On a fire monitor's nozzle, a sliding part carries the outer tube forward for a jet and back for a spray. Design the slider; 60 a year.

Datum: the nozzle's axis, and the shoulder where its sliding surface begins. That surface is aluminium, 115.8 across, and runs from 0 to 181. Travel is 50 mm, starting just clear of the shoulder.

All positions hold for the rear end of travel. An electric actuator, its axis 98 off the nozzle's, pushes with 500 N and at most 700. Its eye needs a flat seat 72 from the nozzle's axis, at 152 along. An M8 × 45 screw passes through 34 mm of eye. The outer tube has a 146 bore and starts at 172. Three M8 set screws through its wall, at 187, must hold it lengthwise; their tips end 71 from the axis. With its front part it weighs 3 kg and reaches to 642.

Dirty water, foam and frost.

The push comes 98 mm off the axis, so the slider could tilt and jam. Length cures that. At 200 long it still has 129 mm on the nozzle when fully forward. 700 N then presses its ends on the nozzle with 700 × 98 / 129 = 532 N each. At a friction of 0.2 that costs 213 N, so the actuator still wins.

The bore is 116.0, which leaves 0.2 mm for dirt and a film of water. The outside is 145.8, to fit the tube, and overlaps it by 30. A groove all round, 8.2 wide and 1.9 deep, takes the three set screws. They lock the tube lengthwise wherever it is turned.

The wall is about 15 thick, enough for the actuator's M8 thread without a boss: the screw gets 11 mm. A 20 mm spot face makes the flat seat. At the front the bore widens to 140.

It is turned from 6061 tube and black anodised, so that it doesn't gall on the nozzle.

The model, in build123d:

```python
"""Pattern sleeve: the slider, along Z from its own rear end, which stands 2 ahead of the nozzle's shoulder at the rear end of travel.

SLEEVE_FROM, PATTERN_FROM and the 350 of ACTUATOR_EYE count from a point 198 behind that shoulder.
"""

from build123d import *

SLEEVE_FROM = 370
PATTERN_FROM = 200
PATTERN_L = 200
PATTERN_R = 73
ACTUATOR_EYE = (72, 350)


def turned(section, mode=Mode.ADD):
    """A section of (radius, z) points, revolved about Z."""
    with BuildSketch(Plane.XZ) as sketch:
        with BuildLine():
            Polyline(*section, close=True)
        make_face()
    revolve(sketch.sketch, Axis.Z, mode=mode)


def rod(d, start, end, mode=Mode.ADD):
    """A cylinder from one point to another."""
    way = Vector(end) - Vector(start)
    add(Solid.make_cylinder(d / 2, way.length, Plane(start, z_dir=way)), mode=mode)


NOZZLE_R = 57.9
GROOVE_R = PATTERN_R - 2
SLEEVE_SCREW_Z = 15

bore, r, groove = NOZZLE_R + 0.1, PATTERN_R - 0.1, SLEEVE_FROM + SLEEVE_SCREW_Z - PATTERN_FROM
seat, z = ACTUATOR_EYE[0], ACTUATOR_EYE[1] - PATTERN_FROM
with BuildPart() as part:
    turned([(bore, 1), (bore + 1, 0), (r - 2, 0), (r, 2), (r, groove - 4.1), (GROOVE_R, groove - 4.1), (GROOVE_R, groove + 4.1), (r, groove + 4.1),  # the outer tube's set screws stand in this groove
            (r, PATTERN_L - 1), (r - 1, PATTERN_L), (70, PATTERN_L), (70, PATTERN_L - 6), (bore, PATTERN_L - 18)])
    rod(20, (seat, 0, z), (seat + 5, 0, z), Mode.SUBTRACT)
    rod(8, (0, 0, z), (seat, 0, z), Mode.SUBTRACT)

result = part.part
```
